A hollow motor drives a hollow gearbox in a robot's forearm. Their shafts are never quite in line, and this part must join them.

- The shaft ends face each other 8.5 mm apart. The motor's is 40 mm across, the gearbox's 34 mm; both have 21 mm bores.
- Each end carries two driving dogs across its diameter, 7.95 mm wide and 3 mm high. The two pairs stand at right angles.
- A cable tube of 19 mm, which turns only slowly, runs through the middle.
- Around it is a round opening of 48 mm.
- Offset: a few tenths of a millimetre. The gap may vary by up to 0.5 mm either way, and no thrust may reach the bearings.
- Torque to 1.3 N m, both ways, at up to 5,100 rpm.
- No lubrication, and no access once the drive is closed.
- 1,000 a year.

Dogs at right angles suit an Oldham ring: it slides along the motor's pair one way and along the gearbox's pair at right angles to that, and so takes up the offset. Acetal slides dry on steel and is light at 5,100 rpm.

The ring is 7.5 mm thick in the 8.5 mm gap, so it floats 0.5 mm on each side and passes no thrust when the gap closes. Each face has a slot 8 mm wide and 3 mm deep, with 4.5 mm left behind it.

The gearbox's dogs are the shorter ones. They bear on 5.5 mm of slot, at least 1.5 mm deep with the gap at its widest and the ring pushed to one side. The force on each is 1.3 / (2 × 0.01375) = 47 N, or 5.7 MPa, which acetal stands.

The outside is 40 mm, like the motor's shaft end. The 22 mm bore leaves 1.5 mm round the cable tube for the sliding. It is turned, and the slots are milled straight across.

CAD program (FreeCAD, mm):

```python
"""Coupling ring."""

import FreeCAD as App
import Part
from FreeCAD import Vector

ROLL_MOTOR_ROTOR = 40
ROLL_UNIT_OUT, ROLL_UNIT_LENGTH, ROLL_UNIT_BORE = 19, 51.5, 21
DOG_W, DOG_H, COUPLING_FLOAT = 8, 3, 0.5  # an Oldham ring between A4's rotor and gearbox takes up their offset and length errors
CUP_FLANGE = 4
CUP_L = 40

ROLL_REACH, ROTOR_END = CUP_L + CUP_FLANGE + ROLL_UNIT_OUT + 1 - ROLL_UNIT_LENGTH, 4  # from the A4 motor's face to the reducer's input, and to the rotor's end
COUPLING_T = ROLL_REACH - ROTOR_END - 2 * COUPLING_FLOAT


def steps(d, end, edge=0.5, inside=False):
    """A turned solid from z = 0 to end, narrower at both ends by a chamfer, or wider if it is a bore."""
    r = d / 2
    mouth = r + edge if inside else r - edge
    low = Part.makeCone(mouth, r, edge)
    middle = Part.makeCylinder(r, end - 2 * edge, Vector(0, 0, edge))
    high = Part.makeCone(r, mouth, edge, Vector(0, 0, end - edge))
    # the seam of each chamfer lies where a slot cuts it away
    high.rotate(Vector(0, 0, 0), Vector(0, 0, 1), 90)
    return middle.fuse([low, high])


outer = steps(ROLL_MOTOR_ROTOR, COUPLING_T)
bore = steps(ROLL_UNIT_BORE + 1, COUPLING_T, inside=True)
coupling = outer.cut(bore)

across = ROLL_MOTOR_ROTOR + DOG_W

# slot for the gearbox
gearbox_slot = Part.makeBox(DOG_W, across, DOG_H, Vector(-DOG_W / 2, -across / 2, COUPLING_T - DOG_H))

# slot for the rotor
rotor_slot = Part.makeBox(across, DOG_W, DOG_H, Vector(-across / 2, -DOG_W / 2, 0))

result = coupling.cut([gearbox_slot, rotor_slot])
Part.show(result)
```
